A pool robot is switched on by a slider on its top plate, which moves a magnet over a reed switch inside a sealed box. This part holds the magnet under the plate and keeps the slider on. Datum: plate's top face at the slider's main pin; z up, x along the travel, in mm.
- Plate: 2.5 thick, with a slot 6.3 wide. Travel 14.
- Slider pins through the slot: Ø6 at x 0, ending at z -7.3, bored for a 2.9 mm screw from below; Ø5.9 at x -9.5, ending at z -5.
- A curved spring washer, 6.4 x 12, free height 1.2, 8 N/mm, sits round the main pin under the plate. It should press with 4 to 6 N.
- Magnet: Ø6 x 3, below the second pin, lower face between z -10 and -12.5.
- Sealed box: top at z -13, not to be touched.
- Under pool water; 20,000 a year.

Nothing here is loaded beyond a finger's push, so a small ABS moulding does the job. It must not be magnetic, and plastic isn't.

A plate 13 mm wide and 1.9 mm thick spans the slot from below. Its top lies 0.6 mm under the spine plate, which squeezes the washer from 1.2 to 0.6 mm: 0.6 x 8 = 4.8 N. That friction holds the switch in either position.

Two 6.1 mm sockets take the slider's pins, so the carrier can't turn. The main pin bottoms in its socket before the screw is tight, which fixes the 0.6 mm gap whatever the torque. The second socket is deeper than its pin, so the two never compete.

The magnet goes into a pocket from below, under 2 mm of plastic, with its lower face at z -11.3. The pocket is 0.5 mm deeper than the magnet, and epoxy fills that to keep water off it. The carrier ends at z -11.8, 1.2 mm above the box.

The model, in CadQuery:

```python
"""Magnet carrier. Under the slider, in its coordinates"""

import math
import cadquery as cq

DRAFT, FINE = 1, 0.6  # usual draft; draft of ribs, bores and teeth
WALL = 2.5
CLEAR = {2.2: 2.5, 2.9: 3.2, 3: 3.4, 3.5: 3.9, 4: 4.5, 4.2: 4.6, 5: 5.5, 6: 6.4}  # holes that screws pass
DOWN = (0, 0, -1)
SLIDER_KEY = 9.5
MAGNET_D, MAGNET_HIGH, MAGNET_Z = 6, 3, -11.3  # under the key; it gives 3.2 mT along the reed when on, and 0.5 mT from 23 mm away when off


def slope(angle):
    return math.tan(math.radians(angle))


def peg(at, d, length, way=DOWN, draft=DRAFT):
    """A round boss or core pin: d across at its root, narrowing along way."""
    return cq.Solid.makeCone(d / 2, d / 2 - length * slope(draft), length, cq.Vector(*at), cq.Vector(*way))


top, low = -WALL - 0.6, MAGNET_Z - 0.5
carrier = (
    cq.Workplane("XY", origin=(0, 0, top))
    .center(-SLIDER_KEY / 2, 0)
    .slot2D(SLIDER_KEY + 13, 13)
    .extrude(-1.9)
    .union(cq.Workplane(obj=peg((0, 0, top), 9.4, 5.9)))
    .union(cq.Workplane(obj=peg((-SLIDER_KEY, 0, top), MAGNET_D + 4.4, top - low)))
    .cut(cq.Workplane(obj=peg((0, 0, top), 6.1, 4.2)))
    .cut(cq.Workplane("XY", origin=(0, 0, top)).circle(CLEAR[2.9] / 2).extrude(-6))
    .cut(cq.Workplane(obj=peg((-SLIDER_KEY, 0, top), 6.1, 3.2)))
    .cut(cq.Workplane(obj=peg((-SLIDER_KEY, 0, MAGNET_Z + MAGNET_HIGH), MAGNET_D + 0.15, MAGNET_HIGH + 0.5, draft=-FINE)))  # the magnet is potted in epoxy
)

result = carrier
```
